This part closes the front of an 86 mm square stepper motor and carries it on the machine. Datum: shaft axis and mounting face, z forward.

- Machine: M6 socket screws, 10 mm heads, on a 69.6 mm square; 60 mm recess, 2 deep.
- Stator: face at z −20, bore 54 mm; the rotor starts at z −21.5. End turns fill an eight-sided ring, 28.6 to 38.2 mm from the axis to its flats, up to z −11.2. Four pegs, 3 mm across and 0.25 mm high, stand on the face at (−25.2, 38.5) and every 90° from there.
- Bearing: 35 mm outside, 11 wide, front at z −4. Touch only its outer ring, beyond 29.5 mm diameter. A 14 mm shaft passes through.
- M3 tie screws at (25.2, 38.5) and every 90° from there; heads, 5.6 × 2.4 mm, stay below the mounting face.
- 2 mm dowel at (20.5, −40.6).
- The air gap is 0.08 mm, so bearing and stator bore must share an axis.
- Loads: 324 N radial and 121 N forward at the bearing; 6.4 N m about the axis.
- 20,000 a year.

At 20,000 a year, a hollow, ribbed part like this suits die casting in A380, with its faces, fits and screw holes machined.

The air gap decides the stack side. A 53.98 mm spigot enters the stator bore by 1 mm, which leaves 0.5 mm to the rotor. It is turned in one setting with the 35.02 mm bearing seat, so the two share an axis. The seat's floor is relieved inside 29.5 mm, clear of the inner ring.

The flange is 10 mm thick. Behind it the corners are cut back to clear the M6 heads. Notches 4.5 mm deep sink the tie screws' heads, each on a 3 mm web; behind the webs the lobes are cored, to avoid thick metal. Eight ribs, 4 mm high, tie the bearing boss to the outer wall and stay 3 mm clear of the end turns. A ring groove in the 60 mm pilot thins the floor there from 5.6 to 2.6 mm, to avoid a lump.

The model, in FreeCAD:

```python
"""Front shield."""

import math
import FreeCAD as App
import Part
from FreeCAD import Vector

FRAME = 86
HALF = FRAME / 2
FLANGE_T, FLANGE_R = 10, 5
MOUNT_PITCH, MOUNT_D = 69.6, 7  # NEMA 34 hole square
PILOT_D, PILOT_H = 60, 1.6
DISH_OUT, DISH_IN, DISH_DEPTH, DISH_RIB, DISH_BLEND = 53, 40, 3, 3.5, 0.6  # ribbed ring groove in the pilot
DISH_R = 1
SHAFT_HOLE = 18
LOBE_ACROSS, LOBE_R, RELIEF_R = 25.2, 4.5, 4  # the eight lobes beside the relieved corners, which clear the heads of ISO 4762 M6 mounting screws
LOBE_OUT, RELIEF = HALF - LOBE_R, LOBE_ACROSS + LOBE_R
TIE_LOBES = [(LOBE_ACROSS, LOBE_OUT), (-LOBE_OUT, LOBE_ACROSS), (-LOBE_ACROSS, -LOBE_OUT), (LOBE_OUT, -LOBE_ACROSS)]
FREE_LOBES = [(-x, y) for x, y in TIE_LOBES]
NOTCH_W, NOTCH_DEPTH = 9, 4.5
FRONT_L = 20
STACK_Z = -FRONT_L  # the stator's front face
STOCK = 0.5  # on turned faces
DRAFT, CORE_DRAFT = 0.75, 1.75  # outside and inside
WALL, ROOM_R = 4.2, 2  # the shield's wall and inside corners
ROOM = HALF - WALL
ROOM_CORNER = 34  # centre of the wall's inner arc behind each relieved corner
FRONT_ROOM = 16
SPIGOT_D, SPIGOT_H, SPIGOT_BORE, SPIGOT_RELIEF = 53.98, 1, 49, 0.5  # centres a shield in the stator bore
BOSS_D, FRONT_BOSS, SEAT_RELIEF = 41, 4, 29.5  # round the bearing seat
RIB_W, RIB_H, RIB_R = 2.5, 4, 0.9  # inside the front shield
CORED_D = 5.2
HEAD_WEB = 3
LEAD_IN = 0.3
DOWEL_D = 2
DOWEL_DEPTH = 5
REAMING = 0.1
DOWEL_AT = (20.5, -40.6)
CLEAR_M3 = 3.4
POLES = 8
BEARING_D = 35
SEAT_D = 35.02  # H7: the bearing is bonded in its seat
FRONT_BEARING_Z = STACK_Z + FRONT_ROOM  # the bearing's front face

ORIGIN, Z_AXIS = Vector(0, 0, 0), Vector(0, 0, 1)


def tan(degrees):
    return math.tan(math.radians(degrees))


MOUNT_HOLES = [(x * MOUNT_PITCH / 2, y * MOUNT_PITCH / 2) for x, y in ((1, 1), (-1, 1), (-1, -1), (1, -1))]


def revolved(*points):
    """A half section (radius, z), revolved about z."""
    corners = [Vector(r, 0, z) for r, z in points]
    return Part.Face(Part.makePolygon(corners + corners[:1])).revolve(ORIGIN, Z_AXIS, 360)


def line(start, end):
    return Part.LineSegment(start, end).toShape()


def toward(centre, point, radius):
    """The point at this radius from a centre, in the direction of another point."""
    return centre + (point - centre).normalize() * radius


def arc(centre, start, end):
    """An arc of less than half a turn."""
    middle = toward(centre, (start + end) * 0.5, (start - centre).Length)
    return Part.Arc(start, middle, end).toShape()


def swapped(p):
    """Mirrored about the diagonal x = y."""
    return Vector(p.y, p.x, p.z)


def rounded(corners):
    """A closed wire round corners (point, radius)."""
    bends = []
    for i, (p, r) in enumerate(corners):
        u = (corners[i - 1][0] - p).normalize()
        v = (corners[(i + 1) % len(corners)][0] - p).normalize()
        half = u.getAngle(v) / 2
        reach = r / math.tan(half)
        centre = p + (u + v).normalize() * (r / math.sin(half))
        bends.append((r, centre, p + u * reach, p + v * reach))
    edges = []
    for (r, centre, start, end), following in zip(bends, bends[1:] + bends[:1]):
        if r > 0:
            edges.append(arc(centre, start, end))
        edges.append(line(end, following[2]))
    return Part.Wire(edges)


def tapered(section, z, height, taper):
    """A drafted solid from section(z, inset), which shrinks away from z."""
    return Part.makeLoft([section(z, 0), section(z + height, abs(height) * tan(taper))], True, True)


def edges_at(shape, z):
    """The edges that lie at this height."""
    return [e for e in shape.Edges
            if abs(e.CenterOfMass.z - z) < 1e-4 and all(abs(v.Z - z) < 1e-4 for v in e.Vertexes)]


def flange(z, inset=0):
    h = HALF - inset
    return rounded([(Vector(x * h, y * h, z), FLANGE_R - inset) for x, y in ((1, 1), (-1, 1), (-1, -1), (1, -1))])


def outline(z, inset=0):
    """The body's section: a square with its corners relieved for the mounting bolts."""
    far, near = HALF - inset, RELIEF - inset
    quarter = [(far, near, LOBE_R - inset), (near, near, RELIEF_R + inset), (near, far, LOBE_R - inset)]
    return rounded([(Vector(x * c - y * s, x * s + y * c, z), r)
                    for c, s in ((1, 0), (0, 1), (-1, 0), (0, -1)) for x, y, r in quarter])


def dish(z, inset=0):
    """One pocket of the ring groove, between ribs along x and y."""
    middle = Vector(0, 0, z)
    side = DISH_RIB / 2 + DISH_R
    outer = Vector(math.sqrt((DISH_OUT / 2 - DISH_R) ** 2 - side ** 2), side, z)
    inner = Vector(math.sqrt((DISH_IN / 2 + DISH_R) ** 2 - side ** 2), side, z)
    a = Vector(inner.x, DISH_RIB / 2 + inset, z)
    b = Vector(outer.x, DISH_RIB / 2 + inset, z)
    c = toward(middle, outer, DISH_OUT / 2 - inset)
    d = toward(middle, inner, DISH_IN / 2 + inset)
    return Part.Wire([
        line(a, b),
        arc(outer, b, c),
        arc(middle, c, swapped(c)),
        arc(swapped(outer), swapped(c), swapped(b)),
        line(swapped(b), swapped(a)),
        arc(swapped(inner), swapped(a), swapped(d)),
        arc(middle, swapped(d), d),
        arc(inner, d, a),
    ])


def notch(z, inset=0):
    """Round at its inner end, open to the outside."""
    x, y, r, end = LOBE_ACROSS, LOBE_OUT, NOTCH_W / 2 - inset, HALF + LOBE_R
    a, b = Vector(x - r, y, z), Vector(x + r, y, z)
    c, d = Vector(x + r, end, z), Vector(x - r, end, z)
    return Part.Wire([Part.Arc(a, Vector(x, y - r, z), b).toShape(), line(b, c), line(c, d), line(d, a)])


def room_section(z, inset=0):
    """A square inside the wall, less the relieved corners and the lobes, with rounded corners."""
    lobe, corner = Vector(LOBE_OUT, LOBE_ACROSS, z), Vector(ROOM_CORNER, ROOM_CORNER, z)
    lobe_r, corner_r = LOBE_R + ROOM_R, RELIEF_R + WALL + ROOM_R
    # centres of the rounded corners: between wall and lobe, and between lobe and relieved corner
    x = ROOM - ROOM_R
    first = Vector(x, LOBE_ACROSS - math.sqrt(lobe_r ** 2 - (LOBE_OUT - x) ** 2), z)
    span = (corner - lobe).Length
    u = (corner - lobe).normalize()
    along = (lobe_r ** 2 - corner_r ** 2 + span ** 2) / (2 * span)
    second = lobe + u * along + Vector(-u.y, u.x, 0) * math.sqrt(lobe_r ** 2 - along ** 2)

    ends = [
        Vector(ROOM - inset, first.y, z),
        toward(lobe, first, LOBE_R + inset),
        toward(lobe, second, LOBE_R + inset),
        toward(corner, second, RELIEF_R + WALL + inset),
    ]
    ends += [swapped(p) for p in reversed(ends)]
    centres = [first, lobe, second, corner, swapped(second), swapped(lobe), swapped(first)]
    quarter = [arc(c, a, b) for c, a, b in zip(centres, ends, ends[1:])]
    quarter.append(line(ends[-1], Vector(-ends[0].y, ends[0].x, z)))
    return Part.Wire([e.rotated(ORIGIN, Z_AXIS, 90 * k) for k in range(4) for e in quarter])


def drilled(d, depth):
    """How deep the drill's full diameter goes, for a blind hole finished to this depth."""
    return depth + 0.3 * d


def blind_hole(d, drill, depth):
    """A hole that is finished to d after its drill, from z = 0 down."""
    core, floor = drill / 2, drilled(d, depth)
    return revolved((0, 0), (d / 2, 0), (d / 2, -depth), (core, -depth), (core, -floor), (0, -floor - core / tan(70)))


def dowel_seat():
    return blind_hole(DOWEL_D, DOWEL_D - REAMING, DOWEL_DEPTH)


def from_behind(z, point):
    """A place on a rear face, for features that go in toward the flange."""
    return App.Placement(Vector(point[0], point[1], z), App.Rotation(Vector(1, 0, 0), 180))


def cored_room(z, depth):
    """The room of a casting, from its open face at z. Its wall is even, with a boss in each lobe."""
    room = tapered(room_section, z - STOCK, depth + STOCK, CORE_DRAFT)
    return room.makeFillet(1, edges_at(room, z + depth))


def lobe_cores(lobes, start, floor):
    r, tip = CORED_D / 2, CORED_D / 2 - abs(floor - start) * tan(CORE_DRAFT)
    core = Part.makeCone(r, tip, floor - start, Vector(0, 0, start))
    core = core.makeFillet(0.5, edges_at(core, floor))
    return [core.translated(Vector(x, y, 0)) for x, y in lobes]


def shield_hub(z, depth, boss, seat):
    """Spigot ring and bearing boss as cast, standing on the floor of a shield's room."""
    at = lambda r, d: (r, z + d)
    top, lean = -SPIGOT_H - STOCK, lambda h: h * tan(CORE_DRAFT)
    out, bore, rim, seat_r = SPIGOT_D / 2 + STOCK, SPIGOT_BORE / 2, BOSS_D / 2, BEARING_D / 2 - STOCK / 2
    root = lean(depth - top)
    ring = revolved(at(bore, top), at(out, top), at(out + root, depth - 0.8), at(out + root + 0.8, depth),
                    at(bore - root - 0.6, depth), at(bore - root, depth - 0.6))
    root = lean(depth - boss)
    floor = seat - STOCK
    bearing_boss = revolved(at(seat_r, boss), at(rim, boss), at(rim + root, depth - 0.6), at(rim + root + 0.6, depth),
                            at(0, depth + 0.5), at(0, floor), at(seat_r - lean(seat - boss), floor))
    return [ring, bearing_boss]


def shield_rib():
    """From the bearing boss to the wall; it hangs from the room's floor, z = 0, with rounded roots."""
    half, lean, foot = RIB_W / 2, RIB_H * tan(3), RIB_W / 2 + 2 * RIB_R
    x = BOSS_D / 2 - 0.5
    side = [(foot, 0.3, 0), (half, 0, RIB_R), (half - lean, -RIB_H, RIB_R)]
    corners = [(-y, z, r) for y, z, r in side] + side[::-1]
    section = rounded([(Vector(x, y, z), r) for y, z, r in corners])
    return Part.Face(section).extrude(Vector(ROOM + 2 - BOSS_D / 2, 0, 0))


def shield_turning(z, boss, seat):
    """What the lathe takes from a shield's stack side: face, spigot and bearing seat."""
    at = lambda r, d: (r, z + d)
    r, b = SPIGOT_D / 2, SEAT_D / 2
    return [
        revolved(at(FRAME, 0), at(r + 4, 0), at(r + 2, SPIGOT_RELIEF), at(r, SPIGOT_RELIEF), at(r, LEAD_IN - SPIGOT_H), at(r - LEAD_IN, -SPIGOT_H),
                 at(0, -SPIGOT_H), at(0, -3), at(FRAME, -3)),
        revolved(at(0, boss - 0.2), at(b + 0.7, boss - 0.2), at(b, boss + 0.5), at(b, seat), at(0, seat)),
    ]


def front_shield_body():
    plate = tapered(flange, STOCK, -FLANGE_T - STOCK, DRAFT)
    return plate.fuse(tapered(outline, STOCK, -FRONT_L - 2 * STOCK, DRAFT)).removeSplitter()


def front_shield_casting():
    pilot_r, pilot_h = PILOT_D / 2 + STOCK, PILOT_H - STOCK
    pilot = Part.makeCone(pilot_r, pilot_r - pilot_h * tan(5), pilot_h, Vector(0, 0, STOCK))
    casting = front_shield_body().fuse(pilot).removeSplitter()

    pocket = tapered(dish, PILOT_H, -DISH_DEPTH, 5)
    casting = casting.cut([pocket.rotated(ORIGIN, Z_AXIS, 45 + 90 * k) for k in range(4)])
    casting = casting.makeFillet(DISH_BLEND, edges_at(casting, PILOT_H - DISH_DEPTH))
    rims = [e for e in edges_at(casting, PILOT_H) if all(math.hypot(v.X, v.Y) < PILOT_D / 2 for v in e.Vertexes)]
    casting = casting.makeFillet(DISH_BLEND, rims)

    # notches for the tie screws' heads
    head = tapered(notch, STOCK, -NOTCH_DEPTH - STOCK, 3)
    casting = casting.cut([head.rotated(ORIGIN, Z_AXIS, 90 * k) for k in range(4)])

    hole_r, hole_h = (MOUNT_D - STOCK) / 2, FLANGE_T + STOCK
    casting = casting.cut([Part.makeCone(hole_r - hole_h * tan(2), hole_r, hole_h, Vector(x, y, -FLANGE_T)) for x, y in MOUNT_HOLES])

    casting = casting.cut(cored_room(STACK_Z, FRONT_ROOM))
    casting = casting.fuse(shield_hub(STACK_Z, FRONT_ROOM, FRONT_BOSS, FRONT_ROOM)).removeSplitter()
    rib = shield_rib().translated(Vector(0, 0, FRONT_BEARING_Z))
    casting = casting.fuse([rib.rotated(ORIGIN, Z_AXIS, 360 / POLES * k) for k in range(POLES)]).removeSplitter()

    floor = FRONT_BEARING_Z - STOCK
    casting = casting.cut(revolved(
        (0, floor), (SEAT_RELIEF / 2, floor), (SEAT_RELIEF / 2 - 0.2, FRONT_BEARING_Z + 1), (SHAFT_HOLE / 2 + 0.3, FRONT_BEARING_Z + 1),
        (SHAFT_HOLE / 2, PILOT_H), (0, PILOT_H)))  # the seat's floor touches the outer ring only
    casting = casting.cut(lobe_cores(FREE_LOBES, STACK_Z - STOCK, FRONT_BEARING_Z))  # these take the stack's pegs
    casting = casting.cut(lobe_cores(TIE_LOBES, STACK_Z - STOCK, -NOTCH_DEPTH - HEAD_WEB))
    return casting.removeSplitter()


r = PILOT_D / 2
shield = front_shield_casting()
shield = shield.cut(shield_turning(STACK_Z, FRONT_BOSS, FRONT_ROOM))
shield = shield.cut(revolved((FRAME, 0), (r, 0), (r, PILOT_H - LEAD_IN), (r - 2 * LEAD_IN, PILOT_H + LEAD_IN), (FRAME, PILOT_H + LEAD_IN)))
shield = shield.cut([Part.makeCylinder(MOUNT_D / 2, FLANGE_T, Vector(x, y, -FLANGE_T)) for x, y in MOUNT_HOLES])
shield = shield.cut([Part.makeCylinder(CLEAR_M3 / 2, FRONT_L, Vector(x, y, -FRONT_L)) for x, y in TIE_LOBES])
shield = shield.cut(dowel_seat().transformed(from_behind(STACK_Z, DOWEL_AT).toMatrix()))

result = shield.removeSplitter()
Part.show(result)
```
